- Keeps one propeller of a 144 g toy quadcopter off a wall at a 0.5 m/s drift.
- Datum: rotor axis x = 0, x outward along the arm; seat floor z = 0.
- Seat: a step in the arm's end, outside 8.3 mm radius. Its side walls run from (6.3, ±10.5) to (11.5, ±19), rise up to 6.8 mm, lean outward by 2° of draft and have a 0.45 mm radius at the floor.
- A 1.7 mm hole at x = 15 leads to a boss 2 mm below the floor, which takes a 1.4 mm screw, 10 mm long.
- Propeller: 67.5 mm radius, between z = 22 and 33.
- Room: 120 mm from the rotor axis.
- It should block little of the air below the blades.
- Owners swap it with a screwdriver.
- 400,000 a year.

Only the outer side can meet a wall, so the guard is an arc of 83° and not a full ring. It stands about 32 mm outside the blade tips. Stopping the craft within that distance needs 0.144 × 0.5² / 0.032² = 35 N/m. I choose PP because it springs back.

The arc is an oval 3.1 mm tall and 2.1 mm thick, at blade height. Three spokes 30° apart carry it. They run level well below the blades and bend up only beyond the tips. They taper from 3.7 × 4.3 mm to about 2 mm, since bending is greatest at the root, and are grooved from below to save mass. A 2 mm brace links them.

The root fills the step with 0.1 mm clearance at the floor, which the drafts widen to 0.4 mm at the top, so the foot of its walls takes side loads and one screw is enough. Its lower edge is chamfered to clear the seat's radius. A hard hit can still bend the guard into the blades.

CAD program (CadQuery, mm):

```python
"""Guard. The rotor axis is x = 0; z = 0 lies 2 mm below the seat's floor."""

import cadquery as cq
from math import asin, cos, degrees, radians, sin, sqrt, tan

POD_X = 1.5
LEAD_IN = 0.3
SEAT_Z, SEAT_R, SEAT_EDGE = 2, 8.3, ((6.3, 10.5), (11.5, 19))
ROOT_R, ROOT_TOP, GUARD_SCREW_X, GUARD_SCREW_Z = 16.8, 8.7, 15, 6.4
RING_X, RING_R, RING_Z, RING_SIZE, RING_SWEEP = 5, 96, 30, (2.1, 3.1), 41.5
TIP_SWEEP, TIP_RISE = 6, 3.3
BRACE_R, BRACE_D = 56.5, 2
SPOKE_X, SPOKE_ANGLE, SPOKE_Z, SPOKE_BEND_R = -8, 30, 4.5, 70
SPOKE_W, SPOKE_H = (3.7, 2), (4.3, 2.1)  # at root and tip
SPOKE_WALL = 0.85  # the spokes are grooved from below
CLEAR_D = 1.7
WELL_D = 3.2


def polar(r, angle, z=0):
    return cq.Vector(r * cos(radians(angle)), r * sin(radians(angle)), z)


def stud(d, root, tip, draft=0.6):
    """A round boss or core pin along z, d across at its tip."""
    start, way, length = cq.Vector(0, 0, root), cq.Vector(0, 0, tip - root), abs(tip - root)
    if draft:
        return cq.Solid.makeCone(d / 2 + length * tan(radians(draft)), d / 2, length, start, way)
    return cq.Solid.makeCylinder(d / 2, length, start, way)


def rib(x, y, root, tip, draft, radius):
    """A rib or block along z, x by y at its tip."""
    grow = abs(tip - root) * tan(radians(draft))
    plans = [
        cq.Sketch()
        .rect(x + 2 * more, y + 2 * more)
        .vertices()
        .fillet(radius + more)
        .reset()
        .moved(cq.Location(cq.Vector(0, 0, z)))
        for z, more in ((root, grow), (tip, 0))
    ]
    return cq.Workplane("XY").placeSketch(*plans).loft(ruled=True)


def seat_plan(grow):
    """The step in a pod that takes the guard's root."""
    (x0, y0), (x1, y1) = SEAT_EDGE
    y = sqrt(SEAT_R**2 - x0**2)
    return (
        cq.Workplane("XY", origin=(0, 0, SEAT_Z))
        .moveTo(x0, y)
        .threePointArc((SEAT_R, 0), (x0, -y))
        .polyline(
            [(x0, -y0), (x1, -y1), (2 * y1, -y1), (2 * y1, y1), (x1, y1), (x0, y0)],
            includeCurrent=True,
        )
        .close()
        .offset2D(grow, "intersection")
    )


def spoke_rise():
    """(radius about the ring's centre, z) of the bend that takes the spokes up to the inside of the ring."""
    reach, high, last = RING_R - RING_SIZE[0] / 2 + 0.2 - SPOKE_BEND_R, RING_Z - SPOKE_Z, radians(82)
    return [
        (
            SPOKE_BEND_R + reach * sin(last * k / 8) / sin(last),
            SPOKE_Z + high * (1 - cos(last * k / 8)) / (1 - cos(last)),
        )
        for k in range(9)
    ]


def spoke(angle):
    """An oval spoke that tapers as it runs out level and then bends up; the groove under its level part; its end."""
    way, aside, back = polar(1, angle), polar(1, angle + 90), RING_X - SPOKE_X

    def at(r, z):
        return cq.Vector(SPOKE_X, 0, z) + way * (back * way.x + sqrt(r * r - (back * way.y) ** 2))

    bend = [at(r, z) for r, z in spoke_rise()]
    start = at(ROOT_R + POD_X - RING_X - 0.8 + 0.3 * bool(angle), SPOKE_Z)
    points = [start + (bend[0] - start) * (k / 12) for k in range(12)] + bend
    sections, hollows = [], []
    for k, p in enumerate(points):
        along = points[min(k + 1, len(points) - 1)] - points[max(k - 1, 0)]
        wide, high = (root + (tip - root) * k / (len(points) - 1) for root, tip in (SPOKE_W, SPOKE_H))
        sections.append(cq.Wire.makeEllipse(high / 2, wide / 2, p, along, along.cross(aside)))
        if k in (1, 11):
            hollows.append(
                cq.Wire.makeEllipse(
                    high + 0.2 - SPOKE_WALL,
                    wide / 2 - SPOKE_WALL + 0.1,
                    p - cq.Vector(0, 0, high / 2 + 0.2),
                    way,
                    cq.Vector(0, 0, -1),
                )
            )
    return cq.Solid.makeLoft(sections), cq.Solid.makeLoft(hollows, True), bend[-1]


def ring_rows():
    """(angle, z, size) of the ring's sections; its tips taper and turn up."""
    return [
        (RING_SWEEP - TIP_SWEEP * (1 - t), RING_Z + TIP_RISE * t * t, 1 - 0.4 * t * t)
        for t in (0, 1 / 3, 2 / 3, 1)
    ]


def guard_hollow():
    pillar = rib(WELL_D + 3.6, WELL_D + 1.6, ROOT_TOP, SEAT_Z, 1, WELL_D / 2 + 0.7)
    return (
        seat_plan(-0.95)
        .extrude(ROOT_TOP - SEAT_Z - 0.8, taper=1)
        .intersect(cq.Workplane(obj=stud(2 * ROOT_R - 2.4, SEAT_Z, ROOT_TOP, 1)).translate((POD_X, 0, 0)))
        .cut(pillar.translate((GUARD_SCREW_X + 1, 0, 0)))
    )


def guard_well():
    return (
        cq.Workplane(obj=stud(WELL_D - 0.2, ROOT_TOP + 1, GUARD_SCREW_Z))
        .union(cq.Workplane(obj=stud(CLEAR_D, GUARD_SCREW_Z, SEAT_Z, 0)))
        .translate((GUARD_SCREW_X, 0, 0))
    )


def make_guard():
    def section(angle, z, size):
        return cq.Wire.makeEllipse(
            size * RING_SIZE[1] / 2,
            size * RING_SIZE[0] / 2,
            cq.Vector(RING_X, 0, 0) + polar(RING_R, angle, z),
            polar(1, angle + 90),
            cq.Vector(0, 0, 1),
        )

    root = (
        seat_plan(-0.1)
        .extrude(ROOT_TOP, taper=0.6)
        .faces("<Z")
        .edges()
        .chamfer(LEAD_IN)  # clears the cove in the seat
    )
    guard = (
        cq.Workplane(obj=stud(2 * ROOT_R - 0.3, SEAT_Z, ROOT_TOP, 1))
        .translate((POD_X, 0, 0))
        .edges(">Z")
        .fillet(1.2)
        .intersect(root)
    )
    for angle in (-SPOKE_ANGLE, 0, SPOKE_ANGLE):
        rod, groove, end = spoke(angle)
        ball = cq.Workplane("XY", origin=end.toTuple()).sphere(SPOKE_H[1] / 2 + 0.15)
        guard = guard.union(cq.Workplane(obj=rod)).cut(cq.Workplane(obj=groove)).union(ball)
    guard = guard.cut(guard_hollow()).cut(guard_well())

    sweep_to = SPOKE_ANGLE + degrees(asin((RING_X - SPOKE_X) * sin(radians(SPOKE_ANGLE)) / BRACE_R))
    brace = (
        cq.Workplane(cq.Plane((RING_X, 0, SPOKE_Z), (0, 0, 1), polar(1, -sweep_to - 90).toTuple()))
        .moveTo(0, -BRACE_R)
        .circle(BRACE_D / 2)
        .revolve(2 * sweep_to, (0, 0, 0), (1, 0, 0))
    )
    tip = ring_rows()
    level = [(tip[0][0] * k / 19, RING_Z, 1) for k in range(-18, 19)]
    ring = cq.Solid.makeLoft([section(*row) for row in [(-a, z, s) for a, z, s in tip[::-1]] + level + tip])
    return guard.union(brace).union(cq.Workplane(obj=ring))


result = make_guard()
```
